In a small air pump, a 6 mm piston slides 20 mm through a greased O-ring, and this part passes a spring's force to that ring so that it stays on the floor of its gland. The ring lies in a 9.2 mm gland, 2.3 mm deep, ahead of a shoulder where a 12 mm bore ends; loaded, it is 1.9 mm wide. From behind comes a spring of 11.2 mm outside and 9.8 mm inside diameter, pressing with 4.1 to 7.8 N from a seat 1.3 mm behind the shoulder, and the piston's guide comes within 9 mm of the shoulder; the part must lift out for ring changes, and we need 800 a year.

The ring must get the spring's whole force, so this part may never rest on the shoulder. Its 1 mm flange stops 0.3 mm short of it, and a nose reaches into the gland to the ring.

I turn it from acetal rod, which slides in the bore and can't score the piston. The flange is 11.85 mm, 0.15 mm under the bore. The nose is 9.1 mm, only 0.05 mm clear of the gland on each side, so it backs the ring almost to its outer edge. The 6.2 mm hole clears the piston by 0.1 mm a side.

Behind the flange a 9.3 mm spigot, 5 mm long, centres the spring. It ends 6.3 mm behind the shoulder, so the piston's guide stays 2.7 mm away at full stroke. Nothing fastens the part; it comes out after the spring.

CAD program (build123d, mm):

```python
"""Seal retainer.

z runs toward the ring from the spigot's rear end, which lies 6.3 mm behind the shoulder.
The two bores are (diameter, depth from the pump body's rear face); the shoulder is at 38.
"""

from build123d import *

lead_in = 0.3
guide_bore = (12, 38)
gland_bore = (9.2, 40.3)  # squeezes an ISO 3601 O-ring 6 x 1.8 by 11%
slider_d = 11.85
spigot_d = 9.3  # centres the spring
seal_wide = 1.9
retainer_thick, retainer_float, retainer_spigot, retainer_nose_d, retainer_hole = 1, 0.3, 5, 9.1, 6.2
spring_seat_y = guide_bore[1] - retainer_float - retainer_thick
retainer_y = spring_seat_y - retainer_spigot
retainer_length = gland_bore[1] - seal_wide - retainer_y
UP = (0, 0, 1)


def half_section(*corners):
    """The sketch of a round piece about z, through (radius, z) corners."""
    with BuildSketch(Plane.XZ) as section:
        Polygon(*corners, align=None)
    return section.sketch


def hole(*steps, chamfer=0):
    """A stepped hole along +z from its mouth; each step is (diameter, depth), the widest first."""
    mouth = steps[0][0] / 2
    corners, start = [(0, 0), (mouth + chamfer, 0)] + [(mouth, chamfer)] * (chamfer > 0), None
    for d, depth in steps:
        corners += [(d / 2, start)] * (start is not None) + [(d / 2, depth)]
        start = depth
    with BuildPart() as room:
        revolve(half_section(*corners, (0, start)), Axis.Z)
    return room.part


def sink(spots, way, *steps, chamfer=0):
    """Cuts such a hole into the piece being built, at each spot."""
    room = hole(*steps, chamfer=chamfer)
    with Locations(*[Plane(spot, z_dir=way).location for spot in spots]):
        add(room, mode=Mode.SUBTRACT)


r, nose_r, flange_to = slider_d / 2, retainer_nose_d / 2, retainer_spigot + retainer_thick
with BuildPart() as retainer:
    revolve(half_section((0, 0), (spigot_d / 2 - lead_in, 0), (spigot_d / 2, lead_in), (spigot_d / 2, retainer_spigot), (r, retainer_spigot),
                         (r, flange_to), (nose_r, flange_to), (nose_r, retainer_length), (0, retainer_length)), Axis.Z)
    sink([(0, 0, 0)], UP, (retainer_hole, retainer_length), chamfer=lead_in)

result = retainer.part
```
